Design the upright pivot on which the front pair of legs swings and rocks. Its datum is the axis of the hip pin; minus z points to the robot's back.

- The hip pin, 0.97 mm, crosses the post at z = 0. A leg yoke, a ring 2.2 mm high with a 3.25 mm bore, rocks ±5.5° about it.
- The post turns ±14° in an oiled brass bush with a 2.00 mm bore. The bush runs from z = -1.70 to -12.40, and its bore is opened to 2.4 mm at the top face.
- A loose collar 0.3 mm thick lies on the bush's far end, and a keeper of 0.8 mm wire crosses behind it.
- Another pin sweeps past at z = -14.2.

The post carries up to 0.5 N, acting as far as 18 mm ahead of its axis, at up to 13 swings a second. End float should be about 0.1 mm. We build ten a year.

Swing and rock meet in this one piece, so it has a ball above and a journal below. The 3.2 mm ball lets the yoke tilt with the same small gap all round. Under the pin it tapers to 2.8 mm, which clears the tilted ring and leaves a flat seat at z = -1.65 to carry the weight on the bush, outside its 2.4 mm mouth.

The journal is 1.97 mm. With 0.03 mm of play over 10.7 mm, it can lean only 0.16°. The load's 0.5 × 18 = 9 N mm gives 12 MPa, so the bearing sets the diameter, not strength.

A 0.85 mm cross hole at z = -13.15 takes the keeper and leaves the 0.1 mm float. The post ends at -14.0, short of the passing pin, with a 0.3 mm lead-in for assembly.

It is turned from free-cutting 303, which runs well in oiled brass, and cross-drilled in a jig. Tin at the end takes the keeper's solder.

The model, in CadQuery:

```python
"""Hip post."""

import math

import cadquery as cq

LINK_WIRE = 0.8  # linkage wire and pivot pins
SOLDER_GAP = 0.05  # in drilled holes
PIN_SEAT = LINK_WIRE + SOLDER_GAP
LEAD_IN = 0.3
BOARD_T = 0.8
SPINE_Z = 23.4
BOARD_Z = 14
BUSH_PROUD = 0.1
HIP_FLANGE_T = 0.4
POST_D, POST_OVER = 1.97, 0.85  # journal, and its length beyond the cross hole
COLLAR_T = 0.3
END_FLOAT = 0.05
HIP_Z = 26.3
KNUCKLE_D, KNUCKLE_SEAT_D = 3.2, 2.8
HIP_PIN_HOLE = 1
SPINE_TOP = SPINE_Z + BOARD_T
KNUCKLE_SEAT_Z = SPINE_TOP + HIP_FLANGE_T + END_FLOAT
KEEPER_OFF = END_FLOAT + COLLAR_T + LINK_WIRE / 2  # from a bush's end to the keeper behind its collar
KEEPER_Z = BOARD_Z - BUSH_PROUD - KEEPER_OFF

HIP_POST = (KEEPER_Z - HIP_Z, KEEPER_Z - POST_OVER - HIP_Z)  # the cross hole's height, and the post's end


def post(middle, end):
    """The hip pin passes through the knuckle, at the origin. The knuckle's seat bears the robot's weight."""
    seat, r = KNUCKLE_SEAT_Z - HIP_Z, KNUCKLE_D / 2
    upright = (
        cq.Workplane("XZ")
        .moveTo(0, end)
        .lineTo(POST_D / 2 - LEAD_IN, end)
        .lineTo(POST_D / 2, end + LEAD_IN)
        .lineTo(POST_D / 2, seat)
        .lineTo(KNUCKLE_SEAT_D / 2, seat)
        .lineTo(r, 0)
        .threePointArc((r * math.sqrt(0.5), r * math.sqrt(0.5)), (0, r))
        .close()
        .revolve(360, (0, 0, 0), (0, 1, 0))
    )
    pin_hole = cq.Workplane("XZ").circle(HIP_PIN_HOLE / 2).extrude(KNUCKLE_D, both=True)
    cross_hole = cq.Workplane("YZ", origin=(0, 0, middle)).circle(PIN_SEAT / 2).extrude(POST_D, both=True)
    return upright.cut(pin_hole).cut(cross_hole)


result = post(*HIP_POST)
```
